In a hand tool, a sliding rack turns this gear back and forth, and the gear winds a reel through a slipping spring.

The rack has module 1 teeth, 20 degree pressure angle, 1.8 mm thick. Its pitch line runs 12.5 mm from the gear's axis and it travels 12 mm each way. The rack is acetal. The gear turns on a fixed plastic post, 3.6 mm thick at this height, and must lie level with the rack. A fixed ring of radius 9 to 10 stands 0.15 mm above the rack's top face. The reel's rim, of radius 11.6 to 19, lies 0.15 mm below the rack's underside.

Underneath, the gear carries a steel strip, 0.2 mm thick, with two 2.1 mm holes 5 mm either side of the axis. It passes 21 N mm to the strip in both directions. Around the strip's holes, outside a hub 6 mm across, there are 4.5 mm of free depth below the gear. Dry running, about 600 cycles. Quantity: 200,000 a year.

The pitch line fixes 25 teeth at module 1. I mould them in PA6, so that the gear doesn't run on its own material without grease. The tooth load is only 21/12.5 = 1.7 N, so 1.8 of thickness, the same as the rack's, is ample. The flanks are involute and thinned for backlash, because a dry plastic pair must not bind.

The bore is 3.86 on the 3.6 post. It runs freely. The ring above and the reel's rim below keep its tilt slight, which does no harm at this load.

Two studs, 2 thick, stand on the underside and pass through the strip. Each carries 21/10 = 2.1 N. After the strip is on, heat forms their ends into heads 3.2 across and 0.7 high, so no screws or loose parts are needed, and the heads turn clear of the hub.

The model, in CadQuery:

```python
"""Gear."""

import math
import cadquery as cq

post_d = 3.8
module = 1
teeth = 25
pressure_angle = 20
backlash = 0.15
gear_t = 1.8
pitch_r = module * teeth / 2
leaf_t = 0.2
stud_x, stud_d, stud_head_d, stud_head_h = 5, 2, 3.2, 0.7

staked = True

base_r = pitch_r * math.cos(math.radians(pressure_angle))


def involute(r):
    a = math.acos(min(base_r / r, 1))
    return math.tan(a) - a


def flank(r):
    a = (math.pi * module - backlash) / (4 * pitch_r) + involute(pitch_r) - involute(r)
    return r * math.cos(a), -r * math.sin(a)


points = [flank(base_r + (pitch_r + module - base_r) * k / 4) for k in range(5)]
tooth = (
    cq.Workplane("XY")
    .moveTo(pitch_r - 2 * module, 0)
    .lineTo(*flank(pitch_r - 1.3 * module))
    .lineTo(*points[0])
    .spline(points[1:], includeCurrent=True)
    .lineTo(points[-1][0], 0)
    .mirrorX()
    .extrude(gear_t)
)

gear = cq.Workplane("XY").circle(pitch_r - 1.25 * module).extrude(gear_t)
for k in range(teeth):
    gear = gear.union(tooth.rotate((0, 0, 0), (0, 0, 1), 360 * k / teeth))
gear = gear.cut(cq.Workplane("XY").circle(post_d / 2 + 0.03).extrude(gear_t))

# studs that are staked over the steel strip; staked = False gives them straight, as moulded
stud_points = [(-stud_x, 0), (stud_x, 0)]
d, h = (stud_head_d, stud_head_h) if staked else (stud_d, stud_head_h * (stud_head_d / stud_d) ** 2)
studs = cq.Workplane("XY").pushPoints(stud_points).circle(stud_d / 2).extrude(-leaf_t)
heads = cq.Workplane("XY", origin=(0, 0, -leaf_t)).pushPoints(stud_points).circle(d / 2).extrude(-h)

result = gear.union(studs.union(heads))
```
